Two of these carry a small suction plate that springs hold up under a slab lifter's crank. Taking the top of the 6 mm steel suction plate as datum, an M8 x 20 countersunk screw of class 10.9, tightened to 22 N m, comes up through it into the part; a fixed foot, 8 mm thick with a 17 mm hole, has its top face at 16 mm, and on it stands a coil spring, 27 mm outside and 21 mm inside, that must be held at 47 mm length. The plate rocks up to 5 degrees each way under the crank. It may drop 15 mm and no further, with 0.5 kN on each part, and with the slab tilted, when the plate hangs 2 mm down, the foot pushes sideways with up to 2.9 kN on the pair. Make 200 a year for wet service.

The side load sets the thickness. If one stud takes all 2.9 kN at the top of the foot, then 18 mm up, it bends with 52 N m. A 15 mm shank with an M8 hole has 305 mm³, so it sees 171 MPa, well inside S355. The screw must hold the same moment. Tipping over the seat's edge, 7.2 mm out, asks 7.3 kN of it, and at 22 N m it clamps with about 11 kN: the seat opens a little on one side, but the stud doesn't tip. Rocked 5 degrees, the shank takes up 15.8 mm of the 17 mm hole, so it can't grow much thicker.

All else is a stack of steps, turned from bar and zinc-plated against the wet. The shank runs to 31 mm. There a 20 mm collar begins, which can't pass the 17 mm hole and so stops the drop after 15 mm. The collar also guides the spring from inside, with 0.5 mm to spare. At 63 mm a 27 mm head holds the spring down to its 47 mm.

The M8 thread is 17 mm deep for the 14 mm of screw that enters. A 3 mm cross hole through the head takes a bar of hard steel, which helps to hold the stud while the screw is tightened. The thread drags the stud round with about 8 N m and the bar bends at about 4 N m, so the seat must go on dry: its friction holds the rest. The lower edge has only a 0.3 mm chamfer, to keep the seat wide.

The model, in build123d:

```python
"""Float stud."""

from functools import cache
from build123d import *

PITCH = {3: 0.5, 4: 0.7, 5: 0.8, 6: 1, 8: 1.25, 12: 1.75, 27: 2}
CARRIER_HALF = 36
FLANGE_T = 8
FLANGE_Z = -CARRIER_HALF - FLANGE_T
FLOAT = 5
HUB_T = 15
PLATE_Z = FLANGE_Z - FLOAT - HUB_T
CENTRE_Z = PLATE_Z + 2  # top of the suction plate, 2 mm above that of the larger plates beside it, which land first
CENTRE_DROP = 15
NOSE_R = 12
NOSE_Z = CENTRE_Z + NOSE_R
FOOT_T = 8
FOOT_TOP = NOSE_Z + FOOT_T / 2
COIL_SPRING_D = 27
COIL_SPRING_FITTED = 47
STUD_D, STUD_COLLAR_D, STUD_HEAD_T, TOMMY_D = 15, 20, 7, 3  # with the slab tilted, the studs carry all the shear that the suction plate can grip
STUD_SCREW, STUD_TAP, STUD_CHAMFER = 8, 17, 0.3  # the screws are class 10.9, tightened to 22 N m
STUD_COLLAR_Z, STUD_HEAD_Z = (FOOT_TOP - CENTRE_Z + rise for rise in (CENTRE_DROP, COIL_SPRING_FITTED))
BASE = (Align.CENTER, Align.CENTER, Align.MIN)
X, Y, Z = Vector(1, 0, 0), Vector(0, 1, 0), Vector(0, 0, 1)
CUT = Mode.SUBTRACT


def frame(origin, z_dir=Z, x_dir=None):
    return Location(Plane(origin=origin, z_dir=z_dir, x_dir=x_dir or (Y if abs(Vector(z_dir).X) > 0.9 else X)))


def rod(d, z0, z1, mode=Mode.ADD):
    with Locations((0, 0, z0)):
        Cylinder(d / 2, z1 - z0, align=BASE, mode=mode)


def drill_depth(thread_depth, pitch):
    return thread_depth + 1.5 * pitch + 0.1


def blind_tap(d, pitch, depth, core=None):
    """A tapped blind hole that goes down from the current place."""
    rod(d, -depth, 0, CUT)
    rod(core or d - pitch, -drill_depth(depth, pitch), 0, CUT)


def half_section(points):
    with BuildSketch(Plane.XZ) as sketch:
        with BuildLine():
            Polyline(*points, close=True)
        make_face()
    return sketch.sketch


@cache
def make_float_stud():
    r, k, h, top, c = STUD_D / 2, STUD_COLLAR_D / 2, COIL_SPRING_D / 2, STUD_HEAD_Z + STUD_HEAD_T, 0.5
    with BuildPart() as part:
        revolve(half_section([(0, 0), (r - STUD_CHAMFER, 0), (r, STUD_CHAMFER), (r, STUD_COLLAR_Z), (k, STUD_COLLAR_Z), (k, STUD_HEAD_Z), (h, STUD_HEAD_Z), (h, top - c), (h - c, top), (0, top)]), Axis.Z)
        with Locations(frame((0, 0, 0), -Z)):
            blind_tap(STUD_SCREW, PITCH[STUD_SCREW], STUD_TAP)
        with Locations(frame((0, 0, STUD_HEAD_Z + STUD_HEAD_T / 2), Y)):
            rod(TOMMY_D, -h, h, CUT)  # for the bar that holds it while its screw is tightened
    return part.part


result = make_float_stud()
```
